We need a captive nut that draws a gland against a stainless port, with a metal gasket between. Datum: the tip of the gland's sealing bead; plus is toward the port.

- Port: male 9/16-18 UNF, needs 7.4 mm of thread. The nut's mouth belongs at +12.7 when pulling.
- Gasket: 11.9 mm across, from 0 to +0.7. Helium must reach it from outside with the joint made.
- Gland: 12.65 mm flange with its back at -4.8, 0.4 mm root radius, then an 8.9 mm stem.
- Body: a stop edge at -21.2, 12 mm across, with a hexagon widening behind it. In front of the edge, a hollow of 2.3 mm radius falls to 8.7 mm at -19.0.

Drawn back, the mouth may stand no further than +0.5, so that the port lifts out sideways. Everything stays within a 25 mm circle and turns with an inch spanner. The pull is 1.7 kN plus gasket squeeze. The joint is remade often, without grease, and baked at 250 °C. Quantity: 3,000 yearly.

Travel sets the length. The mouth must go from +12.7 to +0.5 or less, at least 12.2 mm, before the back meets the stop at -21.2. So the back may lie no further than -9.0 when pulling. I put it at -8.9, which makes the nut 21.6 mm long.

That leaves a 4.1 mm lip behind the flange. Its 9.1 mm hole runs on the stem. A 1.45 mm chamfer behind opens it to 12 mm, so it passes over the hollow, and a 0.4 mm chamfer in front clears the flange's root.

A 2.7 mm hole in one flat, 8.7 mm from the back, lies over the gasket. Full thread runs 11.5 mm in from the mouth and ends just short of it.

The hexagon is 19.05 mm across flats, 21.9 across corners; 22.2 mm bar would exceed the circle. I turn it from drawn 316 hexagon, cross-drill and tumble it, and silver plate the inside, since bare stainless threads gall.

CAD program (build123d, mm):

```python
"""Swivel nut; z = 0 at its back, 8.9 behind the bead's tip when pulling, and +z toward the port."""

from math import radians, tan
from build123d import *

def run(large_d, small_d, angle):
    """Length of a cone between two diameters, at an angle to the axis."""
    return (large_d - small_d) / 2 / tan(radians(angle))


CORNER_R = 0.4  # of drawn hexagon bar
HEX_ANGLE = 60  # chamfers of the hexagon, to the axis
THREAD_CHAMFER = 0.3  # mouth of the nut, beyond the major diameter
BODY_FACE_D = 12
ROOT_R = 0.4
HEAD_LENGTH = 4.8
SWIVEL_AF, SWIVEL_LENGTH = 19.05, 21.6
COLLAR_D, COLLAR_LENGTH, COLLAR_CHAMFER, COLLAR_R = 18.4, 2.9, 0.6, 0.5
PORT_D, PORT_Z = 2.7, 8.7  # leak test port, over the gasket
SEAL_THREAD_D = 14.29
SEAL_THREAD_LENGTH = 11.5
SWIVEL_BORE, LIP_BORE = 12.9, 9.1
BEAD_DEPTH = 12.7  # from the mouth to the bead
LIP_LENGTH = SWIVEL_LENGTH - BEAD_DEPTH - HEAD_LENGTH
LIP_CHAMFER = (BODY_FACE_D - LIP_BORE) / 2  # passes over the body's hollow, so that the nut draws back clear of the port
ON_END = (Align.CENTER, Align.CENTER, Align.MIN)


def hexagon(af, face_d, start, end):
    """Drawn hexagon bar, chamfered down to face_d at both ends."""
    drop = run(2 * af, face_d, HEX_ANGLE)
    with BuildPart() as bar:
        with BuildSketch(Plane.XY.offset(start)) as section:
            RegularPolygon(af / 2, 6, major_radius=False)
            fillet(section.vertices(), CORNER_R)
        extrude(amount=end - start)
        with BuildSketch(Plane.XZ):
            Polygon((face_d / 2, start), (af, start), (af, start + drop), align=None)
            Polygon((face_d / 2, end), (af, end - drop), (af, end), align=None)
        revolve(axis=Axis.Z, mode=Mode.SUBTRACT)
    return bar.part


def rim(piece, d, z):
    """The round edge of that diameter at that height."""
    return piece.edges().filter_by(GeomType.CIRCLE).filter_by(lambda e: abs(2 * e.radius - d) + abs(e.arc_center.Z - z) < 0.001)


with BuildPart() as nut:
    add(hexagon(SWIVEL_AF, COLLAR_D, COLLAR_LENGTH, SWIVEL_LENGTH))
    Cylinder(COLLAR_D / 2, COLLAR_LENGTH, align=ON_END)
    chamfer(rim(nut, COLLAR_D, 0), COLLAR_CHAMFER)
    fillet(rim(nut, COLLAR_D, COLLAR_LENGTH), COLLAR_R)
    Hole(LIP_BORE / 2)
    with Locations((0, 0, SWIVEL_LENGTH)):
        Hole(SWIVEL_BORE / 2, SWIVEL_LENGTH - LIP_LENGTH)
        Hole(SEAL_THREAD_D / 2, SEAL_THREAD_LENGTH)
    chamfer(rim(nut, SEAL_THREAD_D, SWIVEL_LENGTH), THREAD_CHAMFER)
    chamfer(rim(nut, LIP_BORE, 0), LIP_CHAMFER)
    chamfer(rim(nut, LIP_BORE, LIP_LENGTH), ROOT_R)  # clears the radius under the gland's flange
    with Locations(Location((0, SWIVEL_AF / 2, PORT_Z), (-90, 0, 0))):
        Hole(PORT_D / 2, SWIVEL_AF / 2)

result = nut.part
```
